- Job: carries the pulley that pulls a measuring machine's bridge, and the wheel through which the motor turns it.
- Datum: the bearing block's face on the pulley side, z = 0, with z into the block.
- Two ball bearings 25 x 52 x 15 at z = 2.5 to 17.5 and 65 to 80. Their inner rings turn with the shaft.
- Main pulley, bore 25, at z = -74 to -4.5. Wheel, bore 25, at z = 87 to 132. Loose 7 mm rings stand between each and its bearing.
- Both use keys 8 x 7 x 32, centred at z = -41 and 109, and must slide off when the bearings are changed.
- Main belt: 3,000 N across the shaft at z = -33. Peak torque 38 N m, either way.
- Second belt: 900 N at z = 117, square to the first.
- About 113 rev/min, indoors. 20 a year.

The hardest demand is the overhung belt. Its 3,000 N acts 43 mm from the first bearing's middle: 129 N m, or 84 MPa in a 25 mm section. The torque adds 12 MPa of shear. C45 carries that without hardening.

The shaft is 206 mm long, turned between chuck and centre. A 31 mm collar from z = 17.5 to 65 sets the bearings' distance, so no loose sleeve is needed between them. It stays below the inner rings' outside, which leaves an edge for a puller.

The two journals are ground to 25.01 mm for a press fit. Everything outside them is 24.98 mm, so pulley, wheel and rings slide on, and each bearing passes freely until it reaches its own seat. Short tapers lead onto the journals.

Both keyways are 4 mm deep and lie on the same side, so they are milled in one clamping. The ends have 0.5 mm chamfers. Blackening protects the surface, with the journals kept clean.

The model, in FreeCAD:

```python
"""Drive shaft."""

import FreeCAD as App
import Part
from FreeCAD import Vector

# DIN 6885 A, and the depth of its ways
SHAFT_KEY_WIDTH = 8
SHAFT_KEY_HEIGHT = 7
SHAFT_KEY_SHAFT = 4
SHAFT_KEY_LENGTH = 32
# AT10
Y_PULLEY_WIDTH = 54
Y_PULLEY_HUB_L = 12.5
# AT5
Y_WHEEL_WIDTH = 27
Y_WHEEL_HUB_L = 15
PULLEY_RIM = 1.5
SHAFT_BEARING_BORE = 25
SHAFT_BEARING_WIDTH = 15
SEAT_PLAY = 0.02
PRESS = 0.01
LEAD_IN = 0.5
Y_BELT_Y = 2150
BLOCK_T = 80
COLLAR_D = 31
SHAFT_GAP = 7
BLOCK_LIP = 2.5
SHAFT_SEATS = (BLOCK_LIP, BLOCK_T - SHAFT_BEARING_WIDTH)
BLOCK_Y = Y_BELT_Y + Y_PULLEY_WIDTH / 2 + PULLEY_RIM + SHAFT_GAP - BLOCK_LIP
Y_WHEEL_Y = BLOCK_Y + BLOCK_T + SHAFT_GAP + Y_WHEEL_HUB_L + PULLEY_RIM + Y_WHEEL_WIDTH / 2
SHAFT_ENDS = (Y_BELT_Y - Y_PULLEY_WIDTH / 2 - PULLEY_RIM - Y_PULLEY_HUB_L - BLOCK_Y, Y_WHEEL_Y + Y_WHEEL_WIDTH / 2 + PULLEY_RIM - BLOCK_Y)
KEY_Z = (Y_BELT_Y - BLOCK_Y - 8, Y_WHEEL_Y - BLOCK_Y - 8)
EY = Vector(0, 1, 0)
EZ = Vector(0, 0, 1)


def stadium(length, width):
    x, r = length / 2, width / 2
    return Part.Face(Part.Wire([
        Part.LineSegment(Vector(-x, -r, 0), Vector(x, -r, 0)).toShape(),
        Part.Arc(Vector(x, -r, 0), Vector(x + r, 0, 0), Vector(x, r, 0)).toShape(),
        Part.LineSegment(Vector(x, r, 0), Vector(-x, r, 0)).toShape(),
        Part.Arc(Vector(-x, r, 0), Vector(-x - r, 0, 0), Vector(-x, -r, 0)).toShape(),
    ]))


def turned(profile):
    """Revolves a half section of (radius, z) about z."""
    points = [Vector(r, 0, z) for r, z in profile]
    face = Part.Face(Part.makePolygon(points + points[:1]))
    return face.revolve(Vector(0, 0, 0), EZ, 360)


def shaft_profile():
    """The pulleys slide on; the bearings are pressed onto their journals, up to the collar between them."""
    (low, high), (first, second), width = SHAFT_ENDS, SHAFT_SEATS, SHAFT_BEARING_WIDTH
    r, journal, collar = (SHAFT_BEARING_BORE - SEAT_PLAY) / 2, (SHAFT_BEARING_BORE + PRESS) / 2, COLLAR_D / 2
    return [(0, low), (r - LEAD_IN, low), (r, low + LEAD_IN), (r, first - 1), (journal, first), (journal, first + width), (collar, first + width),
            (collar, second), (journal, second), (journal, second + width), (r, second + width + 1), (r, high - LEAD_IN), (r - LEAD_IN, high), (0, high)]


def key_solid(length, width, height):
    return stadium(length - width, width).extrude(EZ * height)


def make_drive_shaft():
    shaft = turned(shaft_profile())
    for z in KEY_Z:
        key = key_solid(SHAFT_KEY_LENGTH, SHAFT_KEY_WIDTH, SHAFT_KEY_HEIGHT)
        key.Placement = App.Placement(Vector(SHAFT_BEARING_BORE / 2 - SHAFT_KEY_SHAFT, 0, z), App.Rotation(EY, 90))
        shaft = shaft.cut(key)
    return shaft


result = make_drive_shaft()
Part.show(result)
```
